Fine dust from a robot's brushes is drawn up by a small fan and blown into a bin. This is its rotor. Heights count from the floor of the fan's housing.

Air enters through a 28 mm hole in the floor, on the fan's axis. The spiral wall lies 25 mm from the axis at its nearest and 31 mm at its farthest, leaning in by 1°, and the roof is at 18 mm. The motor sits on the roof, held from below by two M3 screws 8 mm from the axis, whose heads hang down to 15.6 mm. Its 3 mm shaft points down and ends at 9.5 mm, with a flat, 2.5 mm across, from there up to 16 mm.

It runs at 12,000 rpm on 8 W, always counterclockwise seen from above. Dust passes through it all day, in air up to 40 °C. We need 4,000 a year.

Dusty air calls for an open rotor with few places to clog. Seven vanes hang from a single disc, with no lower shroud, so the part also comes out of a plain two-part mould. PC-ABS is tough enough for a tip speed of π × 0.046 m × 200/s = 29 m/s.

The disc is 46 mm across, which leaves about 1.7 mm to the nearest wall. It lies at 13.5 mm and is 1.5 mm thick, so its top runs 0.6 mm under the screw heads. The vanes reach down to 1 mm above the floor to use the full height. They start at a radius of 9 mm, over the intake, and curve backward, which suits a small motor because the load doesn't run away as the flow rises.

A 7 mm hub under the disc grips the shaft's flat with 0.05 mm of play. The flat carries the torque and glue holds the rotor on. The flat runs up past the screw heads, so the shaft doesn't stop the rotor short of them: while the glue sets, the housing stands on a plate with a 1 mm step that the vanes rest on.

The model, in build123d:

```python
"""Impeller. Backward-curved vanes under a disc. Z is the fan's axis, upward; the housing's floor is at Z = 61 (HOOD_Z)."""

import math
from build123d import *

DRAFT = 1.0
RIB_DRAFT = 0.5
HOOD_Z = 61
IMPELLER_D = 46
SCROLL_Z = 81
VANES = 7
IMPELLER_Z = 74.5


def lean(height, draft=DRAFT):
    return abs(height) * math.tan(math.radians(draft))


def rect(u0, u1, v0, v1, r=0):
    return [(u0, v0, r), (u1, v0, r), (u1, v1, r), (u0, v1, r)]


def outline(corners, inset=0.0):
    """A closed wire through corners (u, v) or (u, v, radius), moved inward by inset."""
    if sum(a[0] * b[1] - a[1] * b[0] for a, b in zip(corners, corners[1:] + corners[:1])) < 0:
        corners = corners[::-1]
    points, stops = [Vector(c[0], c[1]) for c in corners], []
    for k, corner in enumerate(corners):
        come, go = (points[k] - points[k - 1]).normalized(), (points[(k + 1) % len(points)] - points[k]).normalized()
        turn = math.atan2(come.cross(go).Z, come.dot(go))
        inward = Vector(-come.Y - go.Y, come.X + go.X).normalized()
        at = points[k] + inward * (inset / math.cos(turn / 2))
        if len(corner) < 3 or not corner[2]:
            stops.append([at])
            continue
        r = max(corner[2] - math.copysign(1, turn) * inset, 0.2)
        reach = r * abs(math.tan(turn / 2))
        stops.append([at - come * reach, at + inward * math.copysign(r / math.cos(turn / 2) - r, turn), at + go * reach])
    edges = []
    for stop, following in zip(stops, stops[1:] + stops[:1]):
        if len(stop) == 3:
            edges.append(Edge.make_three_point_arc(*stop))
        edges.append(Edge.make_line(stop[-1], following[0]))
    return Wire(edges)


def pad(corners, start, end, inset=0.0, draft=DRAFT, plane=Plane.XY):
    """An extrusion that has its outline at start and narrows by the draft toward end."""
    first = plane.offset(start) * outline(corners, inset)
    if not draft:
        return Solid.extrude(Face(first), plane.z_dir * (end - start))
    return Solid.make_loft([first, plane.offset(end) * outline(corners, inset + lean(end - start, draft))], ruled=True)


def post(at, d, start, end, draft=RIB_DRAFT, plane=Plane.XY):
    """A round boss or core pin: d across at start, narrowing by the draft toward end."""
    base = Plane(plane.from_local_coords((*at, start)), plane.x_dir, plane.z_dir * math.copysign(1, end - start))
    if not draft:
        return Solid.make_cylinder(d / 2, abs(end - start), base)
    return Solid.make_cone(d / 2, d / 2 - lean(end - start, draft), abs(end - start), base)


def bore(at, d, start, end, plane=Plane.XY):
    return post(at, d, start, end, 0, plane)


def cut(*solids):
    add(list(solids), mode=Mode.SUBTRACT)


def flatted(d, flat, start, end):
    """A D-shaft along Z, flat across its flat."""
    return bore((0, 0), d, start, end) - pad(rect(flat - d / 2, d, -d, d), start, end, draft=0)


disc, low, r = IMPELLER_Z, HOOD_Z + 1, IMPELLER_D / 2
vane = [(9, -1.6), (17, -3.6, 12), (r - 3.5, -9.5)]
blade = vane + [(r - 2.2, -8.8), (18, -2.4, 13.5), (9.3, -0.1)]
with BuildPart() as impeller:
    add([post((0, 0), IMPELLER_D, disc, disc + 1.5), post((0, 0), 7, disc, disc - 3.4, DRAFT)])
    with PolarLocations(0, VANES):
        add(pad(blade, disc, low))
    cut(flatted(3.05, 2.55, low, SCROLL_Z), post((0, 0), 3.8, disc + 1.5, disc + 1, 45))  # the motor's 3 mm D-shaft

result = impeller.part
```
